Housing of a small robot's right knee. Datum midway between the shin pivots; x outward, y rearward, z up the leg.

- Thigh: two links 3.2 wide, 1.0 pins at y −6.3 and −0.3, z 4.6. The rear one carries a worm wheel, 1.6 wide.
- Shin: two forks 5.7 wide, 1.5 pins at y ±3.5, z 0. The front fork's outer end is instead a 4.7 journal to x 4.05, driven by a 6.0 gearmotor along x, face at x 4.8.
- Worm shaft along y through the datum: worm 4.0 across, centred at y −0.3; rear journal 1.17; its 2.6 shim ends at y 1.4, pushing back with 10 N.
- Gears, y −9.4 to −8.0: 6.0 across on that shaft, 8.4 across at x 6.43, z −1.48. They need grease.
- Gear cover: meets the block at y −9.6, on two 0.8 dowels at (x, z) 3.1, 2.65 and −1.0, −4.1.
- Hip motor, in the gear cover: its two 0.39 leads pass rearward through the gears' case at x 1.7, z −4.0, then turn outward.
- Angle sensor, 2.0 × 1.4: outer side, y 3.5, z −2.1.

Millimetres; 20 a year.

Everything in this block depends on the distances between its axes, above all the 4.6 mm from worm to wheel. So it is one resin print, solid at the pivots, the worm's journal and the dowels. These holes are then drilled in one jig.

Two cheeks, 0.8 mm thick and 6.0 mm apart, take the shin forks with 0.15 mm a side. Smaller cheeks above them, 3.5 mm apart, take the thigh links.

The worm's thrust goes into a block 3.2 × 2.7 mm that surrounds the rear steel shin pin. Under the shim, 10 N over 3.77 mm² gives 2.7 MPa, and the pin hands it to both cheeks.

The knee motor sits 3.4 mm deep in a 6.1 mm bore, in a sleeve 7.3 mm outside. The shin's journal runs in a 4.95 mm bearing, open below so that the shin goes in from there. It backs up the motor's shaft in a fall.

In front, a case clears both gears by 0.2 mm, and a 0.7 mm hole underneath admits a grease needle. Its rear wall is 0.6 mm thick, and the groove in it for the hip motor's leads is 0.3 mm deep. One corner of the groove, about 0.5 × 0.9 mm, lies behind the larger gear's room: 0.3 mm of wall is left there, where a groove 0.5 mm deep would leave 0.1 mm. The 0.39 mm leads thus stand 0.09 mm out of the groove.

The model, in CadQuery:

```python
"""Knee block right. Drawn as the left one and mirrored at the end: in the finished solid outward is -x, against the brief's +x; y and z agree."""

import math
import cadquery as cq

WALL = 0.6
RESIN_PLAY = 0.25
LEAD_IN = 0.2
PIN, THICK_PIN, DOWEL, GLUE_GAP = 1.0, 1.5, 0.8, 0.05
DOWEL_LONG = 2.0
SHAFT_D = 2.0
SEAT = 6.1
SLEEVE = 7.3
LEAD_OUT = 5.2
LEAD_HOLE = 1.6
DRIVE_HUB_FROM = 0.75
HALL = (2.0, 1.4)
HALL_PLAY = 0.06
SPUR_MODULE = 0.3
GEAR_TEETH = 26
PINION_TEETH = 18
SPUR_CENTRES = SPUR_MODULE * (GEAR_TEETH + PINION_TEETH) / 2
WORM_MODULE = 0.4
WHEEL_TEETH = 15
WHEEL_R = WORM_MODULE * WHEEL_TEETH / 2
COLLAR_LONG = 0.17
GEAR_ROOM = 0.2
SHIM, END_FLOAT = 0.2, 0.06  # each worm has a steel shim at either end, picked from 0.05 to 0.35 in a dry fit to leave this float
HIP_SHIM = (2.6, 1.25)
HIP_WORM_R = 1.6
HIP_WORM_LONG = 2.6
JOURNAL_D = 1.2
HIP_WHEEL_WIDE = 1.6
KNEE_X, KNEE_Y, KNEE_Z = (3.0, 3.8), (-7.3, 7.4), (-2.6, 3.2)
SHIN_Y = 3.5
SHIN_JOURNAL_D = 4.7
THIGH_Y, THIGH_Z, THIGH_HUB = (-6.3, -0.3), HIP_WORM_R + WHEEL_R, 1.15
CLEVIS_X = (1.75, 2.5)
SENSE_R = 2.1
CASE_Y = (-9.6, -7.9)
HUB_R = 5.0
HUB_ANGLE = -13
LEAD_ANGLE = 205
HUB = (SPUR_CENTRES * math.cos(math.radians(HUB_ANGLE)), SPUR_CENTRES * math.sin(math.radians(HUB_ANGLE)))
HIP_LEADS = (HUB[0] + LEAD_OUT * math.cos(math.radians(LEAD_ANGLE)), HUB[1] + LEAD_OUT * math.sin(math.radians(LEAD_ANGLE)))
COVER_DOWELS, DOWEL_IN_COVER, EAR_R = [(3.1, 2.65), (-1.0, -4.1)], 0.75, 1.0
BEARER_X, BEARER_R, CROSS_WALL_Y = 1.6, 1.35, (1.25, 1.85)  # the block behind the worm hands its thrust to the steel knee pin
BEARER_Y = THIGH_Y[1] + HIP_WORM_LONG / 2 + COLLAR_LONG + SHIM + END_FLOAT / 2
KNEE_FACE = 4.8
KNEE_SLEEVE_END = 8.2
DRILL_POINT = 0.3
DRILLED = [
    *(("x", (y, THIGH_Z), (-CLEVIS_X[1], CLEVIS_X[1]), PIN) for y in THIGH_Y),
    ("x", (-SHIN_Y, 0), (-KNEE_X[1], -KNEE_X[0]), THICK_PIN),
    ("x", (SHIN_Y, 0), (-KNEE_X[1], KNEE_X[1]), THICK_PIN),
    ("y", (0, 0), (BEARER_Y, SHIN_Y - THICK_PIN / 2 + 0.1), JOURNAL_D),
    *(("y", place, (CASE_Y[0], CASE_Y[0] + DOWEL_LONG - DOWEL_IN_COVER + GLUE_GAP), DOWEL) for place in COVER_DOWELS),
]
PLANES = {"x": "YZ", "y": "XZ", "z": "XY"}


def span(half):
    return (-half, half)


def polar(r, angle, centre=(0, 0)):
    return (centre[0] + r * math.cos(math.radians(angle)), centre[1] + r * math.sin(math.radians(angle)))


def outline(points):
    """A polygon; a third number at a corner rounds it."""
    corners = [p[:2] for p in points]
    sketch = cq.Sketch().polygon(corners + corners[:1])
    for u, v, r in (p for p in points if len(p) > 2):
        sketch = sketch.vertices(cq.selectors.NearestToPointSelector((u, v, 0))).fillet(r).reset()
    return sketch


def lobe(a, ra, b, rb):
    """Two circles and the tangents between them."""
    along = math.degrees(math.atan2(b[1] - a[1], b[0] - a[0]))
    off = math.degrees(math.acos((ra - rb) / math.dist(a, b)))
    return (
        cq.Sketch()
        .arc(polar(ra, along + off, a), polar(ra, along + 180, a), polar(ra, along - off, a))
        .segment(polar(ra, along - off, a), polar(rb, along - off, b))
        .arc(polar(rb, along - off, b), polar(rb, along, b), polar(rb, along + off, b))
        .segment(polar(rb, along + off, b), polar(ra, along + off, a))
        .assemble()
    )


def point(axis, at, level):
    return {"x": (level, at[0], at[1]), "y": (at[0], level, at[1]), "z": (at[0], at[1], level)}[axis]


def rise(axis, ends):
    """Extrusion length from ends[0] to ends[1]; the normal of XZ is -y."""
    return (ends[0] - ends[1]) if axis == "y" else (ends[1] - ends[0])


def plate(axis, ends, sketch):
    """Extrudes a sketch, drawn in (y, z), (x, z) or (x, y), between two levels on that axis."""
    return cq.Workplane(PLANES[axis], origin=point(axis, (0, 0), ends[0])).placeSketch(sketch).extrude(rise(axis, ends))


def block(xs, ys, zs):
    return cq.Workplane("XY", origin=(sum(xs) / 2, sum(ys) / 2, sum(zs) / 2)).box(
        abs(xs[1] - xs[0]), abs(ys[1] - ys[0]), abs(zs[1] - zs[0])
    )


def rod(axis, at, ends, d, end_d=None):
    """A round boss or hole from ends[0] to ends[1], a cone if end_d is given."""
    start = point(axis, at, ends[0])
    if end_d is None:
        return cq.Workplane(PLANES[axis], origin=start).circle(d / 2).extrude(rise(axis, ends))
    long = ends[1] - ends[0]
    way = point(axis, (0, 0), math.copysign(1, long))
    return cq.Workplane(obj=cq.Solid.makeCone(d / 2, end_d / 2, abs(long), cq.Vector(*start), cq.Vector(*way)))


def bore(body, axis, at, ends, d, lead=LEAD_IN):
    """A hole with a lead-in at ends[0]."""
    lead_ends = (ends[0], ends[0] + math.copysign(lead, ends[1] - ends[0]))
    return body.cut(rod(axis, at, ends, d)).cut(rod(axis, at, lead_ends, d + 2 * lead, d))


def lead_notch():
    """The hip motor's leads are laid into it from below."""
    x, z = HIP_LEADS
    return lobe((x, z - 0.15), 0.45, (x - 0.5, z - 1.6), 0.45)


(y0, y1), (z0, z1) = KNEE_Y, KNEE_Z
knee = (
    plate("x", (-KNEE_X[1], -KNEE_X[0]), outline([(y0, z0), (y1, z0, 0.6), (y1, 0.2), (y1 + 1.8, 0.6, 0.8), (y1 + 1.8, z1, 1.2), (y0, z1)]))
    .union(plate("x", KNEE_X, outline([(y0, z0), (1, z0), (1.8, z0 - 0.9), (5.2, z0 - 0.9), (y1, -1.2), (y1, z1), (y0, z1)])))
    .union(block(span(KNEE_X[0]), (y1 - WALL, y1), (-1.2, z1)))
)
for way in (-1, 1):
    knee = knee.union(block((way * CLEVIS_X[0], way * KNEE_X[0]), (y0, CROSS_WALL_Y[1]), (z1 - 0.9, z1)))
    knee = knee.union(block((way * (HIP_WHEEL_WIDE / 2 + 0.2), way * KNEE_X[0]), CROSS_WALL_Y, (-BEARER_R, z1)))
    for y in THIGH_Y:
        clevis = outline([(y - THIGH_HUB, z1), (y + THIGH_HUB + 0.5, z1), (y + THIGH_HUB, THIGH_Z + THIGH_HUB, 1.1), (y - THIGH_HUB, THIGH_Z + THIGH_HUB, 1.1)])
        knee = knee.union(plate("x", (way * CLEVIS_X[0], way * CLEVIS_X[1]), clevis))

# rear bearing of the worm shaft, round the knee pin
knee = (
    knee.union(block(span(BEARER_X), (BEARER_Y, SHIN_Y), span(BEARER_R)))
    .union(rod("x", (SHIN_Y, 0), span(BEARER_X), 2 * BEARER_R))
    .cut(rod("y", (0, 0), (CROSS_WALL_Y[0], BEARER_Y), HIP_SHIM[0] + 2 * GEAR_ROOM))
)

# case of the spur gears
x, z = COVER_DOWELS[1]
knee = (
    knee.union(plate("y", (CASE_Y[0], y0), lobe((0, 0), KNEE_X[1], HUB, HUB_R)))
    .union(rod("y", HIP_LEADS, (CASE_Y[0], y0), LEAD_HOLE + 2 * WALL))
    .union(plate("y", (CASE_Y[0], y0 - 0.3), lobe((x / 2, z / 2), EAR_R + 0.3, (x, z), EAR_R)))
    .cut(rod("y", (0, 0), CASE_Y, SPUR_MODULE * (PINION_TEETH + 2) + 2 * GEAR_ROOM))
    .cut(rod("y", HUB, CASE_Y, SPUR_MODULE * (GEAR_TEETH + 2) + 2 * GEAR_ROOM))
    .cut(rod("y", (0, 0), (CASE_Y[1], y0), 2 * (HIP_WORM_R + WORM_MODULE + GEAR_ROOM)))
    .cut(rod("x", (THIGH_Y[0], THIGH_Z), span(CLEVIS_X[0]), 2 * (THIGH_HUB + RESIN_PLAY)))
    .cut(rod("z", (HUB[0], sum(CASE_Y) / 2), (HUB[1] - HUB_R, HUB[1]), 0.7))  # a needle greases the gears from below
    .cut(plate("y", (CASE_Y[0], y0), lead_notch()))
    .cut(block((HIP_LEADS[0], HIP_LEADS[0] + 1.2), (y0 - 0.3, y0), (-6, HIP_LEADS[1] + 0.5)))  # the leads turn outward here; 0.3 of wall is left to the larger gear's room
)

# seat of the knee motor
knee = knee.union(rod("x", (-SHIN_Y, 0), (KNEE_X[0], KNEE_SLEEVE_END), SLEEVE))
knee = knee.union(block((KNEE_X[1], KNEE_SLEEVE_END), (y0, y0 + 0.6), span(1.5)))
knee = bore(knee, "x", (-SHIN_Y, 0), (KNEE_SLEEVE_END, KNEE_FACE), SEAT)
knee = knee.cut(rod("x", (-SHIN_Y, 0), (KNEE_FACE, KNEE_X[0]), SHAFT_D + 2 * RESIN_PLAY))

# bearing of the shin's journal, open below, which backs the motor's shaft in a fall
journal = (CLEVIS_X[0], KNEE_FACE - DRIVE_HUB_FROM + RESIN_PLAY)
journal_r = (SHIN_JOURNAL_D + RESIN_PLAY) / 2
knee = knee.cut(rod("x", (-SHIN_Y, 0), journal, 2 * journal_r))
knee = knee.cut(block(journal, (-SHIN_Y - journal_r, -SHIN_Y + journal_r), (-SLEEVE, 0)))

hall_window = (
    cq.Workplane("YZ", origin=(KNEE_X[0], SHIN_Y, -SENSE_R))
    .rect(HALL[0] + HALL_PLAY, HALL[1] + HALL_PLAY)
    .extrude(KNEE_X[1] - KNEE_X[0])
)
knee = knee.cut(hall_window)

for axis, at, ends, d in DRILLED:
    knee = bore(knee, axis, at, ends, d, lead=0.1)
    tip = ends[1] + math.copysign(DRILL_POINT * d, ends[1] - ends[0])
    knee = knee.cut(rod(axis, at, (ends[1], tip), d, 0))

result = knee.mirror("YZ")
```
